A toothed link carries the motion of a door lock's pinion to the rod that bolts the door at the bottom. Sizes are from the pinion's axis, seen from inside the door; depths are from the door's outer face.

The pinion has 16 teeth of module 1.5 at 20 degrees, 3 mm wide, starting at depth 5.9. The link meshes on its right, in a case with a side wall 17.9 mm from the axis and a lid at depth 9.2; the case ends 28 mm below the axis. From 64 to 133 mm below, a cover occupies everything up to 15 mm right of centre. The rod's flat end lies on the centreline 225 mm below, with its face at depth 5.9, and takes a 3 mm rivet. The link rises 18.9 mm to unlock and carries 50 N. Indoors, dry; 3,000 a year.

The rod runs on the centreline, the teeth sit beside it, and a cover is in the way. So the link is a flat strip with two sidesteps, which needs no bending.

It starts 7 mm wide, with its back 17.5 mm from the axis. At 52 mm down it steps 5.5 mm outward and passes the cover with 1 mm to spare. With the link raised, that step still stays 5 mm below the case. At 170 mm it steps back to the centreline, low enough to clear the cover at full stroke.

The stroke equals four tooth pitches. Seven gaps are cut, which leaves one in reserve at each end.

The pull is offset by 19.5 mm at the lower step, where the strip is only 5.8 mm wide: 50 x 19.5 / 17 = 57 MPa. Mild steel DC01, 3.04 mm thick, carries that. The blank is laser cut, the teeth are milled, and the piece is tumbled and zinc plated. The eye has a 3.1 mm hole.

The model, in CadQuery:

```python
"""Lower link. The origin is on the pinion's axis at depth 5.9, and z points into the cabinet."""

from math import pi, radians, tan
import cadquery as cq

PLATE_T = 3.04
SPINDLE_Y = 50
MODULE = 1.5
TEETH = 16
RACK_GAPS = range(-5, 2)
PITCH_R = MODULE * TEETH / 2
ROD_JOINT = 175
RIVET_D = 3
LINK_W = 7
LINK_BACK = PITCH_R - MODULE + LINK_W


def link_blank(steps, eye):
    """A strip that leaves the pinion downward, and steps sideways (y, by) to the line of the rods."""
    inner, outer = [(LINK_BACK - LINK_W, 9)], [(LINK_BACK, 9)]
    for y, by in steps:
        for edge, lag in (inner, by > 0), (outer, by < 0):
            x = edge[-1][0]
            edge += [(x, y - 3 * lag), (x + by, y - 3 * lag - abs(by) / 2)]
    strip = (
        cq.Workplane("XY")
        .polyline([*inner, (inner[-1][0], eye), (outer[-1][0], eye), *reversed(outer)])
        .close()
        .extrude(PLATE_T)
    )
    eye_plane = cq.Workplane("XY", origin=(0, eye, 0))
    boss = eye_plane.circle(6).extrude(PLATE_T)
    rivet_hole = eye_plane.circle((RIVET_D + 0.1) / 2).extrude(PLATE_T)
    return strip.union(boss).cut(rivet_hole)


RACK_X = LINK_BACK - LINK_W / 2
LOWER_LINK = [(-52, 5.5), (-170, -RACK_X - 5.5)], -SPINDLE_Y - ROD_JOINT
link = link_blank(*LOWER_LINK)

half, slope = pi * MODULE / 4, MODULE * tan(radians(20))
root, tip = PITCH_R + 1.25 * MODULE, PITCH_R - MODULE
gap = (
    cq.Workplane("XY")
    .polyline([(tip, -half - slope), (root, 1.25 * slope - half), (root, half - 1.25 * slope), (tip, half + slope)])
    .close()
    .extrude(PLATE_T)
)
for i in RACK_GAPS:
    link = link.cut(gap.translate((0, i * pi * MODULE, 0)))

result = link
```
